A row of circuit breakers and the mains cord of a rack power shelf both hang on this cross-member, of which 2,000 a year are needed. A 35 mm breaker rail 420 mm long lies along x on its front face, and the datum is the centre of the rail's back; M6 screws hold the rail at x ±175, and two M6 posts for a busbar stand through its slots at x −22 and 122, all at datum height. The shelf's walls are 438 mm apart, with rivet holes 15 mm behind the datum face at heights −8.5 and +15.5. An M32 cable gland points up at x 168, 27.5 mm behind the face. Its locknut is 41 mm across flats and its body rises 35 mm above its seat, where the shelf's top limit is +65. A 100 N upward pull on the cord must be held. Indoor air.

The gland sets the height: its seat can be no higher than +30, and I put it at +27, on the upper flange of a channel 47 mm high. The flanges are 15 mm deep, and the upper one widens to a 52 mm seat with room for the locknut.

The pull acts 25.5 mm from the web's rear face. That is 2,550 N mm on a section 52 x 2 mm, or 74 MPa, which mild steel stands. The 2 mm thickness also takes press-in M6 studs for the posts, and two M6 nuts hold the rail.

It is laser cut from galvanised sheet, so it needs no coating. The 23 mm end tabs are folded first, then the long flanges, and two rivets hold each end to its wall.

The part in CadQuery (millimetres):

```python
"""Carrier. The origin is the shelf's: the datum, the centre of the rail's back, lies at (0, 297.5, 112).
y points to the front and z up."""

import cadquery as cq

W = 440
D = 350
T = 1.0
T_FRAME = 2  # the carrier's sheet; an M6 clinch stud needs 1.6
LIP = 15
INSIDE = W / 2 - T
CLINCH = {3: (4.2, 6.3, 1.5), 4: (5.4, 7.9, 2), 6: (8.7, 11, 4)}  # shank, body, height
RIVET_HOLE = 3.3
DIN_D = 7.5
DIN_PITCH = 25
SHOULDER = 44
POLE = 18
DIN_Y = D - 1 - SHOULDER
DIN_Z = 112
CARRIER_Y, CARRIER_Z = DIN_Y - DIN_D, (92, 139)
RETURN_X = [-22 + i * POLE for i in range(9)]  # the busbar's bolts; its two posts stand at the first and the last
GLAND_X = 168
GLAND_Y = 270
GLAND_D = 32
GLAND_SEAT = 52
RIGHT, DOWN, UP = (1, 0, 0), (0, 0, -1), (0, 0, 1)

CARRIER_RIVETS = [(CARRIER_Y - 15, sum(CARRIER_Z) / 2 + z) for z in (-12, 12)]
RETURN_SEATS = [(x, DIN_Z) for x in RETURN_X[::8]]
DIN_SCREWS = [(s * 7 * DIN_PITCH, DIN_Z) for s in (-1, 1)]


def channel(across, along, span, width, height, t):
    """A web with a square fold and its leg at both ends, the legs to the rear."""
    r = t
    x = span / 2
    middle = (0, CARRIER_Y, sum(CARRIER_Z) / 2)
    return (
        cq.Workplane(cq.Plane(origin=middle, xDir=across, normal=along))
        .moveTo(-x, height)
        .lineTo(-x, r + t)
        .tangentArcPoint((r + t, -r - t))
        .lineTo(x - r - t, 0)
        .tangentArcPoint((r + t, r + t))
        .lineTo(x, height)
        .lineTo(x - t, height)
        .lineTo(x - t, r + t)
        .tangentArcPoint((-r, -r))
        .lineTo(-x + r + t, t)
        .tangentArcPoint((-r, r))
        .lineTo(-x + t, height)
        .close()
        .extrude(width / 2, both=True)
    )


t, (z0, z1) = T_FRAME, CARRIER_Z
sides = channel(RIGHT, DOWN, 2 * INSIDE, z1 - z0 - 4 * t, 23, t)
lips = channel(UP, RIGHT, z1 - z0, 2 * INSIDE - 10, LIP, t)
gland_seat = (
    cq.Workplane("XY", origin=(GLAND_X, CARRIER_Y - t - GLAND_SEAT / 2, z1))
    .rect(GLAND_SEAT, GLAND_SEAT - 2 * t)
    .extrude(-t)
    .edges("|Z")
    .fillet(5)
)

gland_hole = cq.Workplane("XY", origin=(GLAND_X, GLAND_Y, z1)).circle((GLAND_D + 0.2) / 2).extrude(-4)
rivet_holes = cq.Workplane("YZ").pushPoints(CARRIER_RIVETS).circle(RIVET_HOLE / 2).extrude(W / 2, both=True)
front = cq.Workplane("XZ", origin=(0, CARRIER_Y + 1, 0))
return_holes = front.pushPoints(RETURN_SEATS).circle(6 / 2).extrude(4)
din_holes = front.pushPoints(DIN_SCREWS).circle(CLINCH[6][0] / 2).extrude(4)

result = (
    sides.union(lips)
    .union(gland_seat)
    .cut(gland_hole)
    .cut(rivet_holes)
    .cut(return_holes)
    .cut(din_holes)
)
```
